Behind a robot's chest, one part has to hold the forward-looking sensors in line with their windows. Heights are from the top of the base plate, which offers two M4 threads 80 mm apart. A shelf's upright flange, with two M4 nuts 60 mm apart at 282 mm, faces forward; the base threads lie 12 mm behind its face. The sensors go ahead of that face, each on two M3 screws: a 150 g lidar at 87 mm (screws 30 apart), 90 g depth cameras at 376 and 492 (45 apart), and a small floor-sensor bracket at 447, centred 22 mm to the left as seen from the front (12 apart). The robot brakes at up to 2.2 m/s², and the cameras should hardly move. Production is 300 a year.

One flat face for all the sensors keeps them square to each other, so the mast is a single strip of 2 mm aluminium, 100 mm wide and 512 high, with one bend for a 22 mm foot. Every hole is cut by laser in the flat, which fixes the sensors' spacing without a jig.

The shelf's flange matters more than the thickness. Fixed there, the strip stands free for 210 mm below the upper camera, and braking moves that camera by about 0.3 mm. Held at the foot alone, it would swing by more than 2 mm.

Sensor holes are 3.4 mm for M3. Those at the flange are 5.5 mm for M4, which takes up the difference in height between base and shelf. The two upper corners are rounded to 4 mm. The sheet alone weighs about 0.3 kg.

The model, in OpenSCAD:

```openscad
// Sensor mast.

$fn = 96;
eps = 0.01;

WINDOW_ZS = [655, 539];
// ISO 273 clearance holes
CLEAR_3 = 3.4;
CLEAR_4 = 4.5;
CLEAR_5 = 5.5;
BASE_Z = 159;
BASE_T = 4;
SHEET_T = 2;
BASE_TOP = BASE_Z + BASE_T;
FAR_CLIFF = [-22, -200.5, 557];
FAR_BRACKET_HOLES = 12;
FAR_BRACKET_Z = 610;
POST_L = 300;
MID_Z = BASE_TOP + POST_L;
MAST_W = 100;
MAST_TOP = 675;
MAST_HOLES = 60;
MAST_FOOT_HOLES = 80;
LIDAR_Z = 250;
LIDAR_HOLES = 30;
CAMERA_HOLES = 45;

function pair_of(pitch, centre = [0, 0]) =
    [for (i = [-1, 1]) [centre[0] + i * pitch / 2, centre[1]]];

function bend_radius(t) = t == 3 ? 4 : t;

function arc(r, centre, from, to, steps = 24) =
    [for (i = [0:steps])
        let (a = from + (to - from) * i / steps)
        centre + r * [cos(a), sin(a)]];

// The section of a sheet bent into an L, with its outer corner at the origin.
module bent(foot, high, t) {
    r = bend_radius(t);
    centre = [r + t, r + t];
    polygon(concat(
        [[0, high]],
        arc(r + t, centre, 180, 270),
        [[foot, 0], [foot, t]],
        arc(r, centre, 270, 180),
        [[t, high]]
    ));
}

// What a fillet takes off a corner that points toward +X and +Y.
module corner_waste(r) {
    difference() {
        square(r + eps);
        circle(r);
    }
}

// A foot on Z = 0 that runs toward +Y from an upright, whose outer face is Y = 0.
module angle_bracket(width, foot, high, t, foot_holes, upright_holes = []) {
    corner_r = 4;
    difference() {
        rotate([90, 0, 90])
            linear_extrude(width, center = true)
                bent(foot, high, t);

        for (side = [0, 1])
            mirror([side, 0, 0])
                translate([width / 2 - corner_r, t + eps, high - corner_r])
                    rotate([90, 0, 0])
                        linear_extrude(t + 2 * eps)
                            corner_waste(corner_r);

        for (p = foot_holes)
            translate([p[0], p[1], -eps])
                cylinder(d = CLEAR_4, h = t + 2 * eps);

        for (group = upright_holes, p = group[1])
            translate([p[0], t + eps, p[1]])
                rotate([90, 0, 0])
                    cylinder(d = group[0], h = t + 2 * eps);
    }
}

MAST_SCREW_Z = MID_Z - 18;
CAMERA_SCREWS = [for (z = WINDOW_ZS) each pair_of(CAMERA_HOLES, [0, z])];
LIDAR_SCREWS = pair_of(LIDAR_HOLES, [0, LIDAR_Z]);
FAR_BRACKET_SCREWS = pair_of(FAR_BRACKET_HOLES, [FAR_CLIFF[0], FAR_BRACKET_Z]);
SENSOR_SCREWS = concat(CAMERA_SCREWS, LIDAR_SCREWS, FAR_BRACKET_SCREWS);

patterns = [
    [CLEAR_3, SENSOR_SCREWS],
    [CLEAR_5, pair_of(MAST_HOLES, [0, MAST_SCREW_Z])],
];
upright = [for (g = patterns) [g[0], [for (p = g[1]) [p[0], p[1] - BASE_TOP]]]];

angle_bracket(MAST_W, 22, MAST_TOP - BASE_TOP, SHEET_T, pair_of(MAST_FOOT_HOLES, [0, 14]), upright);
```
